The sealing skin of a fixed wall in a rotary air drive. It keeps two air spaces apart while the drive's hub turns against it.

What surrounds it, from the shaft axis:
- a chamber Ø98 and 39 mm wide, with R3 outer corners;
- a smooth hub below, Ø42 at its ends and Ø42.3 in the middle, hard but for a soft rim 3 mm wide at each end, turning through 240° at 336°/s on average;
- a nylon core, at the top centre line 1.8 mm short of the chamber's walls and the hub's ends, and so 1.66 mm short of the hub's middle. Its flanks lie 2.4 mm inside planes 12.5° each side of the top, and a tongue on each end must stay bare: 16 x 6 mm with round ends, its long side radial, centred 36.5 mm from the shaft axis.

Either side may hold 8 bar while the other is vented, and this changes with every swing. Drag counts directly against the drive's torque, so touch as little as possible. The seal crosses a housing seam with a chamfer 0.1 deep. It is greased once, at assembly. Yearly need: 1,500.

Pressure comes from both sides in turn, so the skin has two lips, one facing each air space. Each is a thin frame right round the wall, and the air behind it presses it outward. The lip on the vented side can rest.

The lips are about 2.4 mm long and roughly 1 mm thick, with a 0.5 mm tip. Their edges are moulded 0.3 mm beyond the walls and the hub's ends, and so 0.44 mm beyond its thicker middle, which gives contact before any pressure arrives. Between the two lips the skin stays 0.4 mm clear of the walls and at least 0.24 mm clear of the hub, so only two narrow edges drag. The outer corners follow the chamber's R3 and help the lips into it.

Polyurethane of 80 Shore A is soft enough to follow the 0.1 mm chamfer at the seam and resists wear on the turning hub. It is moulded straight over the nylon core, and the mould holds the core by its bare tongues. Air reaches the edges of this joint on both flanks, so the polyurethane must be a grade that bonds to glass-filled nylon 6; then the joint can neither leak nor shift.

The part in CadQuery (millimetres):

```python
"""Partition seal. The origin is on the shaft axis, midway across the chamber; Z runs along the shaft and Y points to the top."""

from math import cos, radians, sin, sqrt
import cadquery as cq

CAST_R = 0.8
LIP_SQUEEZE = 0.3
CHAMBER_D, HUB_D, VANE_W, CHAMBER_CORNER = 98, 42, 39, 3
TONGUE_R = 36.5
TONGUE_L = 16
TONGUE_W = 6
TONGUE_H = 2.5
LIP_FACE, LIP_UNDER = [(3, -0.4), (0.5, LIP_SQUEEZE), (0, -0.1)], [(2.4, -1.2), (-0.4, -0.5)]
WEDGE_ANGLE = 12.5
SKIN = 1.8


def polar(r, angle):
    """The (x, y) of a place at radius r; the angle counts from the top."""
    return r * sin(radians(angle)), r * cos(radians(angle))


def swept(rows):
    """A loft through outlines of the chamber's section. A row is (angle from the top, distance from that radial plane, growth all round)."""
    outlines = []
    for angle, off, grow in rows:
        across = cq.Vector(*polar(1, angle + 90), 0)
        inside, outside = sqrt((HUB_D / 2 - grow) ** 2 - off ** 2), sqrt((CHAMBER_D / 2 + grow) ** 2 - off ** 2)
        half, r = VANE_W / 2 + grow, CHAMBER_CORNER + grow
        outline = (
            cq.Workplane(cq.Plane(origin=across * off, xDir=cq.Vector(*polar(1, angle), 0), normal=across))
            .moveTo(inside, -half)
            .lineTo(outside - r, -half)
            .tangentArcPoint((r, r))
            .lineTo(outside, half - r)
            .tangentArcPoint((-r, r))
            .lineTo(inside, half)
            .close()
        )
        outlines.append(outline.val())
    return cq.Workplane(obj=cq.Solid.makeLoft(outlines, True))


def flank(side, sizes):
    """Rows on one flank of the partition."""
    return [(side * WEDGE_ANGLE, -side * back, grow) for back, grow in sizes]


def partition_core_body():
    """The drafted wedge, with the tongues that hold it in both housings."""
    edge, root = [(LIP_UNDER[0][0], -SKIN - 0.2)], VANE_W / 2 - SKIN - 0.3
    tongues = cq.Workplane()
    for grow, half in ((CAST_R + 0.1, root), (0, VANE_W / 2 + TONGUE_H)):
        bar = (
            cq.Workplane("XY", origin=(0, TONGUE_R, -half))
            .slot2D(TONGUE_L + 2 * grow, TONGUE_W + 2 * grow, 90)
            .extrude(2 * half)
        )
        tongues = tongues.union(bar) if tongues.solids().size() else bar
    roots = [e for f in tongues.faces("|Z").vals() for hole in f.innerWires() for e in hole.Edges()]
    tongues = tongues.newObject(roots).fillet(CAST_R)
    tongues = tongues.faces("<Z or >Z").edges().chamfer(0.5)
    return swept([*flank(-1, edge), (0, 0, -SKIN), *flank(1, edge)]).union(tongues)


def partition_skin():
    """The partition as overmoulded, without its tongues: only the edges of its two lips touch the chamber and the hub."""
    skin = swept([*flank(-1, LIP_FACE[::-1]), (0, 0, LIP_FACE[0][1]), *flank(1, LIP_FACE)])
    for side in (-1, 1):
        skin = skin.cut(swept(flank(side, LIP_UNDER)))
    return skin


result = partition_skin().cut(partition_core_body())
```
